Bumper at one corner of a palm-sized indoor quadcopter; 800,000 a year. It should bend before the body breaks, and be cheap to replace. Datum: motor axis and seat face; x outward along the arm, z up, mm.

- Propeller: Ø34, lowest edge z 6.4. A flat wall at 45° to x must meet the bumper at least 2 mm before the blades; stay within 19.5 of the axis in that direction.
- Slot in the seat: 4.6 across by 1.8 along x, R0.5 corners, from x 3.9, narrowing 0.6° a side.
- A window in its inner wall has its top edge at z -2.8, 1.5 wide.
- Below the slot: a bar from z -2.9 down, beyond x 5.1, closing to x 4.8 at z -3.4; floor at z -4.1.
- Collar: R3.65. Cheeks flank the root at ±24°, meeting at x -1.92.
- Knocks at the outer end: 1.3 N down, 20 N inward.

It has to flex, snap in once and cost little, so I choose polypropylene, injection moulded without slides.

- An open frame of 2 x 2 mm bar reaches 22 mm from the axis. Its rounded corners meet a flat wall 2.3 mm before the blades. The sides follow the cheeks at 24°.
- Two tongues, each 1.2 mm wide, wedge about 0.03 mm tight in the slot and take the knocks. At 1.3 N they see 1.3 x 17.2 = 22 N mm; over a modulus of 1.2 mm³ that is 18 MPa, against about 30 MPa yield. The 20 N knock needs a test.
- Their tips taper to pass the bar below.
- A separate latch, 0.8 mm thick, hooks under the window's top edge by 0.35 mm. It springs from inside the root for length: strain is about 1.5 x 0.8 x 0.35/4² = 2.6 %, fine for PP.
- A gap above the barb lets the mould form it with a straight pull.

CAD program (CadQuery, mm):

```python
"""Guard. About the motor axis; z = 0 is the face that lies on the bracket."""

import math
import cadquery as cq

SEAM = 9.5  # where the shells meet, above the floor
SHOULDER = SEAM + 5
COLLAR_R = 3.65
BRACKET_FACE = 3.9
SLOT_W, SLOT_T, SLOT_R, SLOT_LEAD, SLOT_DRAFT = 4.6, 1.8, 0.5, 0.25, 0.6  # for the guard's plug, drafted alike
LEDGE_Z = SHOULDER - 2.8
GUARD_R, GUARD_BAR, GUARD_H, GUARD_EDGE_R = 22, 2, 2, 0.5
GUARD_ANGLE, GUARD_APEX, GUARD_CORNER_R = 24, -1.8, 4  # its sides meet behind the motor axis
GUARD_ROOT_R = COLLAR_R + 0.05
PLUG_W, PLUG_T, PLUG_L = SLOT_W - 0.1, SLOT_T + 0.05, 3.4  # wedges 0.03 tight across the slot, so that the guard has no play
PLUG_LAND, PLUG_TIP_W, PLUG_TIP_T, PLUG_LEAD = 2.1, 3.7, 0.45, 1.5  # full thickness over the land; the sides lead in at 15 degrees
LATCH_W, LATCH_T, LATCH_L, LATCH_GAP = 1.2, 0.8, 3.75, 0.45
LATCH_SUNK, LATCH_BARB, LATCH_PLAY = GUARD_H / 2, 0.35, 0.2  # it springs from inside the root, and has room past its barb


def guard_wedge(inset=0.0):
    """The sector between the guard's straight sides, with its outer corners rounded."""
    angle = math.radians(GUARD_ANGLE)
    apex = GUARD_APEX + inset / math.sin(angle)
    radius = GUARD_R - inset
    side = math.sqrt(radius**2 - (apex * math.sin(angle)) ** 2) - apex * math.cos(angle)
    x, y = apex + side * math.cos(angle), side * math.sin(angle)
    return (
        cq.Workplane("XY")
        .moveTo(apex, 0)
        .lineTo(x, -y)
        .threePointArc((radius, 0), (x, y))
        .close()
        .extrude(GUARD_H)
        .edges("|Z")
        .edges(">X")
        .fillet(GUARD_CORNER_R - inset)
    )


def guard_plug():
    """Two tongues, tapered to find the slot and to clear the snap loop below it."""
    out, half, top = BRACKET_FACE + SLOT_T, PLUG_W / 2, GUARD_H / 2
    face = out - PLUG_T
    section = cq.Sketch().rect(PLUG_T, PLUG_W).vertices().fillet(SLOT_R)
    plug = (
        cq.Workplane("XY", origin=(out - PLUG_T / 2, 0, top))
        .placeSketch(section)
        .extrude(-PLUG_L - top, taper=SLOT_DRAFT)
    )
    profile = (
        cq.Workplane("XZ")
        .polyline([(face - 1, top), (face - 1, -PLUG_L + 2.5), (face + SLOT_LEAD, -PLUG_L), (face + SLOT_LEAD + PLUG_TIP_T, -PLUG_L),
                   (out, -PLUG_LAND), (out + 1, -PLUG_LAND), (out + 1, top)])
        .close()
        .extrude(PLUG_W, both=True)
    )
    lead = (
        cq.Workplane("YZ")
        .polyline([(PLUG_TIP_W / 2, -PLUG_L), (half, -PLUG_L), (half, PLUG_LEAD - PLUG_L)])
        .close()
        .extrude(out + 1)
    )
    gap = cq.Workplane("XY", origin=(0, 0, -PLUG_L)).box(3 * out, LATCH_W + 2 * LATCH_GAP, 2 * PLUG_L)
    gap = gap.translate((0, 0, 0))
    return plug.intersect(profile).cut(lead).cut(lead.mirror("XZ")).cut(gap)


opening = (
    guard_wedge(GUARD_BAR)
    .intersect(
        cq.Workplane("XY", origin=(BRACKET_FACE + SLOT_T, 0, 0))
        .box(GUARD_R, GUARD_R, 3 * GUARD_H, centered=(False, True, True))
    )
    .edges("|Z")
    .edges("<X")
    .fillet(0.4)
)

guard = (
    guard_wedge()
    .cut(opening)
    .faces("|Z")
    .edges()
    .fillet(GUARD_EDGE_R)
    .union(guard_plug())
    .cut(cq.Workplane("XY").circle(GUARD_ROOT_R).extrude(1.5 * GUARD_H * 2, both=True))
    .cut(  # frees the latch
        cq.Workplane("XY", origin=(0, 0, LATCH_SUNK - GUARD_H))
        .box(BRACKET_FACE + LATCH_T + LATCH_GAP, LATCH_W + 2 * LATCH_GAP, GUARD_H, centered=(False, True, False))
    )
    .cut(cq.Workplane("XY").box(2 * BRACKET_FACE, LATCH_W, 3 * GUARD_H))  # lets the mould reach the barb from above
)

# latch; its square barb points at the motor
ledge, barb = LEDGE_Z - SHOULDER - LATCH_PLAY, BRACKET_FACE - LATCH_BARB
latch = (
    cq.Workplane("XZ")
    .polyline([(BRACKET_FACE, LATCH_SUNK), (BRACKET_FACE, ledge), (barb, ledge), (barb, ledge - 0.15), (BRACKET_FACE + 0.05, -LATCH_L),
               (BRACKET_FACE + 0.35, -LATCH_L), (BRACKET_FACE + LATCH_T - 0.2, ledge), (BRACKET_FACE + LATCH_T, LATCH_SUNK)])
    .close()
    .extrude(LATCH_W / 2, both=True)
)

result = guard.union(latch)
```
